The motor that turns a robot about its upright axis drives a large spur gear through this pinion. Distances run from the motor's flange face along its shaft.

- Shaft 35 mm, ending at 79 mm, with a shoulder at 30 mm. Its key is 10 mm wide and stands 3 mm proud. An M12 thread in the end takes a screw and a washer 44 × 4 mm.
- Gear: 104 teeth, module 2.5, 20°, teeth from 59 to 83 mm, centre distance 160 mm.
- Pocket in the housing: 76 mm across, 103 mm deep, the screw's head included.
- Torque up to 80 N m, both ways, at up to 3,214 rpm, in grease.
- Yearly need: 200.

Centre distance and gear leave one tooth count: 2 × 160 / 2.5 − 104 = 24, with a pitch circle of 60 mm.

At 80 N m the teeth carry 80 / 0.030 = 2,670 N. Over the gear's 24 mm width that is 2,670 / (24 × 2.5 × 0.34) = 131 MPa at the root. Case-hardened 16MnCr5 takes this with reserve, and its hard flanks resist wear under constant reversing.

The teeth are 28 mm wide and overlap the gear by 2 mm at each side, so the pinion's axial position is not critical. The hub behind them is 52 mm, just under the root circle, and the hob runs out over it. Above the keyway 6 mm of metal remains under the teeth.

The pinion ends at 85 mm, 6 mm past the shaft, so the washer clamps the pinion against the shoulder and not the shaft's end. It is turned, broached, hobbed and hardened, and the bore is ground last.

CAD program (FreeCAD, mm):

```python
"""Waist pinion. The motor's flange face is z = 0, and its shaft points to -z."""

import math
import FreeCAD as App
import Part
from FreeCAD import Vector


def polar(radius, angle):
    return radius * math.cos(math.radians(angle)), radius * math.sin(math.radians(angle))


def evenly(count, start=0):
    return [start + 360 * k / count for k in range(count)]


# Involute teeth of 20 degrees between two levels of z, the first one on +x
MODULE = 2.5
COUNT = 24
START = -85
END = -57
BACKLASH = 0.1
TIP = MODULE * (COUNT + 2)

# The motor's shaft
SHAFT = 35
SHOULDER = 30
KEY = (10, 3)  # DIN 6885: width, height over the shaft

HUB = 52
BORE = SHAFT + 0.02
EDGE = 0.5  # the chamfer on each corner


def flank(root=1.25, tip=1.0):
    """(radius, half angle of the tooth) at the root, half way up and the tip."""
    pitch, pressure = MODULE * COUNT / 2, math.radians(20)

    def involute(angle):
        return math.tan(angle) - angle

    def half(r):
        at_radius = math.acos(min(1, pitch * math.cos(pressure) / r))
        return (math.pi * MODULE / 2 - BACKLASH) / 2 / pitch + involute(pressure) - involute(at_radius)

    return [(r, math.degrees(half(r))) for r in (pitch - root * MODULE, pitch, pitch + tip * MODULE)]


def gaps():
    """The room round the teeth."""
    step, sides, edges = 360 / COUNT, flank(tip=1.05), []
    for angle in evenly(COUNT):
        rising = [Vector(*polar(r, angle - half), START) for r, half in sides]
        falling = [Vector(*polar(r, angle + half), START) for r, half in reversed(sides)]
        following = Vector(*polar(sides[0][0], angle + step - sides[0][1]), START)
        edges += [
            Part.Arc(*rising).toShape(),
            Part.LineSegment(rising[2], falling[0]).toShape(),
            Part.Arc(*falling).toShape(),
            Part.LineSegment(falling[2], following).toShape(),
        ]
    teeth = Part.Face(Part.Wire(edges)).extrude(Vector(0, 0, END - START))
    return Part.makeCylinder(TIP / 2 + MODULE, END - START, Vector(0, 0, START)).cut(teeth)


# (radius, z) along the outside, then back along the bore
section = [
    (TIP / 2 - EDGE, START),
    (TIP / 2, START + EDGE),
    (TIP / 2, END - EDGE),
    (TIP / 2 - EDGE, END),
    (HUB / 2, END),
    (HUB / 2, -SHOULDER - EDGE),
    (HUB / 2 - EDGE, -SHOULDER),
    (BORE / 2 + EDGE, -SHOULDER),
    (BORE / 2, -SHOULDER - EDGE),
    (BORE / 2, START + EDGE),
    (BORE / 2 + EDGE, START),
]
profile = Part.makePolygon([Vector(r, 0, z) for r, z in section + section[:1]])
piece = Part.Face(profile).revolve(Vector(0, 0, 0), Vector(0, 0, 1), 360)

piece = piece.cut(gaps())

# The hub's keyway on +x
keyway = Part.makeBox(SHAFT / 2 + KEY[1] + 0.3, KEY[0], -SHOULDER - START, Vector(0, -KEY[0] / 2, START))
piece = piece.cut(keyway)

result = piece.removeSplitter()
Part.show(result)
```
